Two bridge legs carry a camera head above a robot's body. This part holds them on four posts, and also carries a lidar and supports the body covers. Datum: middle, top face; mm.

- Posts: M6 from above, (±145, ±95).
- Legs: M6 bolts from above at (±68, ±19), no access to hold nuts; 4 mm dowels at (58.5, 10), (-58.5, -10).
- Lidar at (0, -10): three M3 from below on a 40 circle, one toward +y; leads leave at its middle. A harness enters the right leg at (68, 0), bore 16.
- Cover lips surround an opening 312 by 368, 1.6 above the face, and rest on 12 mm pads.
- Deck: M3 from above at (±85, ±172).
- A beacon's 29 mm nut passes at (136, 40).

One leg can press down with 280 N; a hand on the deck, 100 N at one screw. 200 a year.

The legs stand 77 mm inside the posts, so the plate works in bending: 280 N × 77 mm = 21.6 N m. At 6.35 mm thick, its weakest section, through the slots and the lidar's holes, keeps 130 mm of width and about 880 mm³. That gives 25 MPa averaged over the width. I cut it from 6061 plate by laser; small holes are drilled and tapped in a jig.

The main field is 340 × 230 mm and reaches 14 mm under the side lips. A full plate out to the end lips would add weight for nothing, so four fingers, 25 mm wide, go out to y ±198. They carry the end pads and the deck's threads. A hand's 100 N at 57 mm from the root gives 34 MPa in a finger.

Holes of 8.7 mm take M6 clinch nuts for the legs. Two 16 mm holes pass leads, a 34 mm hole clears the beacon's nut, and two 130 × 40 mm slots save 170 g.

The model, in OpenSCAD:

```openscad
// Top plate.

$fn = 96;

THICK_PLATE = 6.35;
CLEAR_3 = 3.4;
CLEAR_6 = 6.6;
CLINCH_6 = 8.7;  // self-clinching nut: shank
DOWEL_HOLE = 4.1;
DOME_AT = [136, 40];
LIDAR_AT = [0, -10];
POST_X = 145;
POST_Y = 95;
TOP_X = 170;
TOP_Y = 115;
FINGER_X = 85;
FINGER_Y = 198;
FINGER_W = 25;
DECK_SCREW_Y = 172;
LEG_X = 68;
LEG_BOLT_Y = 19;
LEG_BORE = 16;
LEG_DOWEL = [-9.5, 10];

function corners(x, y) = [for (i = [1, -1], j = [1, -1]) [i * x, j * y]];

function polar(r, angle) = r * [cos(angle), sin(angle)];

function circle_of(pcd, count = 4, start = 45, middle = [0, 0]) =
    [for (k = [0 : count - 1]) middle + polar(pcd / 2, start + k * 360 / count)];

POSTS = corners(POST_X, POST_Y);
DECK_SCREWS = corners(FINGER_X, DECK_SCREW_Y);
LEG_BOLTS = corners(LEG_X, LEG_BOLT_Y);
LEG_DOWELS = [for (k = [1, -1]) k * [LEG_X + LEG_DOWEL[0], LEG_DOWEL[1]]];
LIDAR_SCREWS = circle_of(40, 3, 90, LIDAR_AT);

module rounded_rectangle(x, y, r) {
    offset(r = r) square([x - 2 * r, y - 2 * r], center = true);
}

module slot(length, width) {
    hull()
        for (i = [1, -1])
            translate([i * (length - width) / 2, 0]) circle(d = width);
}

module holes(places, d) {
    for (p = places)
        translate(p) circle(d = d);
}

translate([0, 0, -THICK_PLATE])
    linear_extrude(THICK_PLATE)
        difference() {
            union() {
                rounded_rectangle(2 * TOP_X, 2 * TOP_Y, 12);
                for (x = [FINGER_X, -FINGER_X])
                    translate([x, 0]) rounded_rectangle(FINGER_W, 2 * FINGER_Y, 6);
            }
            translate(DOME_AT) circle(17);
            holes([LIDAR_AT, [LEG_X, 0]], LEG_BORE);
            for (y = [66, -70])
                translate([0, y]) slot(130, 40);
            holes(POSTS, CLEAR_6);
            holes(LEG_BOLTS, CLINCH_6);
            holes(LEG_DOWELS, DOWEL_HOLE);
            holes(DECK_SCREWS, 3);
            holes(LIDAR_SCREWS, CLEAR_3);
        }
```
